- Two of these stop a folding bed section of a ground robot when it is let down.
- Datum: the section's pivot axis; "out" is away from the hull.
- Fixed to the section's steel hinge bar, whose outer face is 10 mm out, from 22 to 52 mm below the pivot.
- Holds a rubber buffer of 30 mm diameter and 20 mm length, with an M8 socket in its base. The buffer's axis is horizontal, 144 mm below the pivot, and its base sits 10 mm out, facing the hull.
- The buffer's screw has a 13 mm head and has to be reached from outside.
- Room: the section's floor lies 22 mm below the pivot, and nothing may rise above that.
- Load: 400 N on the section's end, 363 mm out, shared by two heels.
- Mud, stones and rain. 480 a year.

Each buffer takes 400 × 363 / 144 / 2 = 504 N. The heel hangs from the hinge bar as a cantilever, 92 mm from the bar's lower edge to the buffer, so it bends with 46 Nm.

A piece of S355 square tube, 30 x 30 x 1.5 mm, sees 32 MPa from that. Strength doesn't set the size; the 30 mm buffer does, and the tube is as wide as its base.

The tube is sawn to 137 mm. Its top is level with the bar's, so it overlaps the bar by the full 30 mm for welding and stays under the floor. Its lower end lies level with the buffer's edge, 15 mm below the screw.

Two holes face each other there: 8.5 mm toward the hull for the M8 thread, and 14 mm in the outer wall, through which the screw's head and the key pass. The head then clamps on the inner wall alone and doesn't crush the tube.

The part in CadQuery (millimetres):

```python
"""Gate heel. Reaches down from the hinge bar, so that the gate's stop has a long lever.

Origin: middle of the tube, 25 mm out from the pivot and 90.5 mm below it; +Y is up, +Z points away from the hull.
DECK_Z, FRAME_Z, HEEL_Z and HEEL_LOW are heights above the ground, where the pivot lies at 477.
"""

import cadquery as cq

DECK_Z = 425
RAIL_H = 30
RAIL_T = 1.5
RAIL_R = 3
FRAME_Z = DECK_Z + RAIL_H
HEEL_Z = 333
HEEL_BUFFER_D = 30
HEEL_LOW = HEEL_Z - HEEL_BUFFER_D / 2


def tube(width, height, wall, r, length):
    """A box section along Y about the origin."""
    outer = cq.Workplane().box(width, length, height).edges("|Y").fillet(r)
    inner = cq.Workplane().box(width - 2 * wall, length, height - 2 * wall).edges("|Y").fillet(r - wall)
    return outer.cut(inner)


HEEL_L = FRAME_Z - HEEL_LOW
HEEL_HOLES = [(s, HEEL_Z - HEEL_LOW - HEEL_L / 2, d) for s, d in ((-1, 8.5), (1, 14))]  # for the buffer's screw, and to pass its head

part = tube(RAIL_H, RAIL_H, RAIL_T, RAIL_R, HEEL_L)
for side, y, d in HEEL_HOLES:
    hole = (
        cq.Workplane("XY", origin=(0, y, side * RAIL_H / 2))
        .circle(d / 2)
        .extrude(3 * RAIL_T / 2, both=True)
    )
    part = part.cut(hole)

result = part
```
